- Opens and shuts three ports in the flat floor of a spreader's hopper.
- Datum: the spinner shaft's axis and the floor's underside. The ports span 30 to 57 mm behind the axis and, seen from behind, lie within 41 mm to its right and 39 mm to its left.
- It slides fore and aft in a channel 88.6 mm wide and 3.3 mm deep, directly under the floor. Stroke: 39.9 mm, forward to shut.
- Control rod: flat end on a crosswise 6 mm pin, 16 mm above the gate's underside and 160 mm behind the axis when open. The flat's right face lies 2.2 mm to the left of the axis.
- The hopper's rear wall rises from the floor 98 mm behind the axis, sloping back 0.46 mm per mm of height.
- Shut, grains of 0.5 mm must not pass, even with slack in the linkage.
- Load: 30 N of drag; in a jam, about 900 N along the rod, at 49 degrees to the floor.
- Wet fertiliser and salt. 20,000 a year.

A bare sliding face in wet fertiliser calls for stainless steel, and 304 folds well. The plate is 3 mm thick, which leaves 0.3 mm of play in the channel's height, less than the smallest grain. It is 88 mm wide, which leaves 0.6 mm sideways, but a grain would have to pass over the plate to get there.

Open, its front edge stands 1 mm behind the ports. Shut, it reaches 12 mm past their front ends, so a few millimetres of slack can't uncover them.

The rod pushes and pulls on a lug folded up out of the plate itself, so nothing is welded on and one progressive die makes the whole piece. The lug narrows from 30 to 16 mm: left square, its upper front corner would strike the hopper's sloping wall when shut.

The window that the lug leaves weakens the plate beside it. In the 900 N jam I expect it to yield slightly there and stay bent by about 0.13 mm, within its play. This is to be tested.

The part in CadQuery (millimetres):

```python
"""Gate, drawn open.

The origin is on its underside, below the control rod's pin: 160 mm behind
the spinner shaft's axis and 3.3 mm below the floor's underside.
x points left (seen from behind), y back, z up. GATE_Y and LUG_Y are measured from the shaft's axis.
Despite its name, LUG_LEFT is the lug's right face, seen from behind; the rod lies against the other.
"""

import cadquery as cq

GATE_T = 3
GATE_W = 88
GATE_Y = (58, 186)
LUG_Y, LUG_W, LUG_TIP, LUG_H, LUG_TOP, LUG_BEND, LUG_WINDOW = 160, 30, 16, 16, 24, 3, (31, 39)
LEVER_T = 4
PIN_HOLE = 6.3
LUG_LEFT = LEVER_T / 2 - GATE_T
LUG_ROOT = LUG_LEFT - LUG_BEND

plate = (
    cq.Workplane("XY", origin=(0, sum(GATE_Y) / 2 - LUG_Y, 0))
    .rect(GATE_W, GATE_Y[1] - GATE_Y[0])
    .extrude(GATE_T)
    .edges("|Z")
    .fillet(2)
)
window = (
    cq.Workplane("XY", origin=(LUG_ROOT - 2, 0, 0))
    .rect(*LUG_WINDOW, centered=(False, True))
    .extrude(GATE_T)
    .edges("|Z")
    .fillet(1.8)
)
tongue = cq.Workplane("XY", origin=(LUG_ROOT - 2, 0, 0)).rect(4, LUG_W).extrude(GATE_T)
bend = (
    cq.Workplane("YZ", origin=(LUG_ROOT, 0, 0))
    .rect(LUG_W, GATE_T, centered=(True, False))
    .revolve(90, (0, GATE_T + LUG_BEND, 0), (-1, GATE_T + LUG_BEND, 0))
)
lug = (
    cq.Workplane("YZ", origin=(LUG_LEFT, 0, 0))
    .polyline([
        (-LUG_W / 2, GATE_T + LUG_BEND),
        (LUG_W / 2, GATE_T + LUG_BEND),
        (LUG_TIP / 2, LUG_TOP),
        (-LUG_TIP / 2, LUG_TOP),
    ])
    .close()
    .moveTo(0, LUG_H)
    .circle(PIN_HOLE / 2)
    .extrude(GATE_T)
    .edges("|X and >Z")
    .fillet(6)
)

result = plate.cut(window).union(tongue).union(bend).union(lug)
```
